A robot arm dips a suction tube into tumblers. The tube hangs from this small shelf at the lower edge of the arm's head.

- Datum: the rear face of the upright head plate, x forward. The plate, 3 mm thick, stands on the shelf.
- A block with two M3 threads, at x 7, y ±4, lies on the shelf and holds it.
- The hose joiner, 5 mm across with a 6.5 mm collar resting on top, passes down at (24, 0). The tube is pushed on from below and pulled off for washing.
- A steel rod that stiffens the tube hangs at (24, 6.5) from an M3 screw put in from above.
- Load: a sideways knock of 2 N on the rod, 90 mm down.
- When parked it dips into a tumbler: stay within a 65 mm circle about x 16.
- 300 a year.

Everything here hangs from or sits on one level, so the shelf is a flat piece of 3 mm ABS, laser-cut, 41 x 30 mm with 2 mm corners. Its farthest corner is 28 mm from the circle's middle, inside the 32.5 mm allowed.

The joiner gets a 5.2 mm hole. That passes its 5 mm body but stops the 6.5 mm collar, so the shelf takes the pull when the tube comes off. The rod's 3.2 mm hole is 6.5 mm to the side and leaves 2.3 mm between the two.

Those two holes also make the weakest section. The knock gives 2 x 90 = 180 N mm, on (30 − 5.2 − 3.2) x 3² / 6 = 32 mm³. That is under 6 MPa, well within what ABS stands.

The model, in FreeCAD:

```python
"""Ledge."""

import FreeCAD as App
import Part
from FreeCAD import Vector

SHEET = 3  # black ABS
M3_HOLE = 3.2
CORNER = 2
LEDGE_W, LEDGE_L = 30, 41
BLOCK = 8
BLOCK_PITCH = 8
DIP_OUT, STIFFENER_SIDE = 24, 6.5  # from the back of the head plate; beside the tube
BARB_D = 5
PIN = 2.54


def row(count, pitch=PIN):
    return [pitch * (k - (count - 1) / 2) for k in range(count)]


LEDGE_HOLES = [(SHEET + BLOCK / 2, y) for y in row(2, BLOCK_PITCH)]

ledge = Part.makeBox(LEDGE_L, LEDGE_W, SHEET, Vector(0, -LEDGE_W / 2, 0))
corners = [e for e in ledge.Edges if e.BoundBox.ZLength > SHEET / 2]
ledge = ledge.makeFillet(CORNER, corners)

holes = [
    Part.makeCylinder(M3_HOLE / 2, SHEET + 2, Vector(x, y, -1))
    for x, y in LEDGE_HOLES + [(DIP_OUT, STIFFENER_SIDE)]
]
holes.append(Part.makeCylinder(BARB_D / 2 + 0.1, SHEET + 2, Vector(DIP_OUT, 0, -1)))
ledge = ledge.cut(holes)

result = ledge
Part.show(result)
```
